- Job: swings a transport wheel down to lift one side of a floor-standing machine, and up again for use. 40 a year.
- Datum: the pivot, a Ø12 shoulder that stands 10.2 mm proud of the side of a beam's end, under a Ø18 head, 25 mm above the floor when the machine stands on its feet.
- Wheel: Ø75 × 25, on a shoulder screw with an M10 thread, behind the pivot.
- Lock: a bought index plunger, M16 × 1.5 body, Ø10 pin, 8 mm travel, good for 1200 N. It rides on this part. The beam's end has two sockets for it, 30 mm in front of the pivot, 15° above and below level.
- Stop: a fixed Ø10 dowel, 14 mm in front of the pivot at the same height, stands 10 mm proud.
- Stowed, the wheel hangs at least 0.5 mm clear; down, it lifts the machine by 20 mm or more.
- Load: 485 N on the wheel. Worked by hand with at most 200 N, indoors.

The two sockets give a 30° swing. With the wheel 52 mm from the pivot, its centre stands at 25 + 52 × sin 15° = 38.5 mm when stowed, so a 37.5 mm radius clears the floor by 1 mm. Swung down, it lifts by 26 mm. The wheel then turns the lever with 485 × 0.050 = 24.3 N m, which puts 810 N on the plunger at 30 mm.

Everything lies in one plane, so the lever is laser-cut from 10 mm 6061 plate. The pivot is reamed, and the holes for axle and plunger are tapped. An arc slot, 10.4 mm wide, runs over the dowel and ends the swing both ways.

The handle is 130 mm between the centres of its round ends and rises 30° from the plunger. A straight one would run into the floor with the wheel up. At its end, 157 mm from the pivot, the hand needs about 160 N.

The part in build123d (millimetres):

```python
"""Jack lever."""

import math
from collections import namedtuple
from functools import cache
from build123d import *

AXLE_D = 12
JACK_ARM = 52
JACK_SWING = 30
JACK_T = 10
JACK_HANDLE, JACK_HUB, JACK_BOSS = (130, 18, 30), 40, 28  # the handle's length, width and rise
LATCH_R = 30
JACK_STOP_R = 14
JACK_STOP = (10, 20)
LATCH_D = 16
AXLE_THREAD = (10, 16)
UP = (0, 0, 1)
PITCH = {3: 0.5, 4: 0.7, 5: 0.8, 6: 1, 8: 1.25, 10: 1.5, 12: 1.5, 16: 1.5}
TAP_DRILL = {3: 2.5, 4: 3.3, 5: 4.2, 6: 5, 8: 6.8, 10: 8.5, 12: 10.5, 16: 14.5}
POINT = math.tan(math.radians(31))  # a 118 degree drill point, as depth for radius
LEAD_IN = 0.4
Bore = namedtuple("Bore", "at out d depth kind blind head sink", defaults=("drill", False, None, 0))


def pilot(hole):
    """Diameter and depth of the drill that opens a hole."""
    if hole.kind == "tap":
        return TAP_DRILL[hole.d], hole.depth + 3 * PITCH[hole.d] * hole.blind
    if hole.kind == "ream":
        return round(hole.d, 1) - (0.2 if hole.d < 13 else 0.25), hole.depth + hole.blind
    return hole.d, hole.depth


def stand(at, out):
    """A place whose z axis points along out."""
    return Plane(at, x_dir=(0, 1, 0) if abs(out[2]) < 0.5 and abs(out[1]) < 1e-6 else (0, 0, 1) if abs(out[2]) < 0.5 else (1, 0, 0), z_dir=out).location


def cutters(holes):
    """The room that each hole takes."""
    rooms = []
    for hole in holes:
        r, (drill, deep) = hole.d / 2, pilot(hole)
        sink = hole.sink / 2 or (r + LEAD_IN if hole.kind in ("ream", "bore") else 0)
        mouth = [(hole.head[0] / 2, 0), (hole.head[0] / 2, -hole.head[1]), (r, -hole.head[1])] if hole.head else [(sink, 0), (r, r - sink)] if sink else [(r, 0)]
        end = [(0, -hole.depth)]
        if hole.blind and hole.kind != "bore":
            end = [(drill / 2, -hole.depth), (drill / 2, -deep)] * (deep > hole.depth) + [(0, -deep - POINT * drill / 2)]
        section = Face(Wire.make_polygon([(x, 0, z) for x, z in [(0, 0), *mouth, (r, -hole.depth), *end]]))
        rooms.append(Solid.revolve(section, 360, Axis.Z).moved(stand(hole.at, hole.out)))
    return rooms


JACK_HOLES = [Bore((x, 0, JACK_T), UP, d, JACK_T, kind) for x, d, kind in ((0, AXLE_D + 0.03, "ream"), (JACK_ARM, AXLE_THREAD[0], "tap"), (-LATCH_R, LATCH_D, "tap"))]


@cache
def make_jack_lever():
    """About its pivot, with the wheel along x and the handle the other way. It lies flat here: on the machine, at mid-swing, y points up and z sideways."""
    long, wide, rise = JACK_HANDLE
    with BuildPart() as lever:
        with BuildSketch():
            Circle(JACK_HUB / 2)
            for reach, way in ((JACK_ARM, 1), (LATCH_R, -1)):
                lean = math.degrees(math.acos((JACK_HUB - JACK_BOSS) / 2 / reach))
                (ax, ay), (bx, by) = polar(JACK_HUB / 2, lean), polar(JACK_BOSS / 2, lean)
                Polygon(*[(way * x, way * y) for x, y in ((ax, ay), (ax, -ay), (reach + bx, -by), (reach + bx, by))], align=None)
                with Locations((way * reach, 0)):
                    Circle(JACK_BOSS / 2)
            with Locations(Pos(-LATCH_R, 0) * Rot(0, 0, 180 - rise) * Pos(long / 2, 0)):
                SlotCenterToCenter(long, wide)
            SlotArc(CenterArc((0, 0), JACK_STOP_R, 180 - JACK_SWING / 2, JACK_SWING), JACK_STOP[0] + 0.4, mode=Mode.SUBTRACT)
        extrude(amount=JACK_T)
        add(cutters(JACK_HOLES), mode=Mode.SUBTRACT)
    return lever.part


result = make_jack_lever()
```
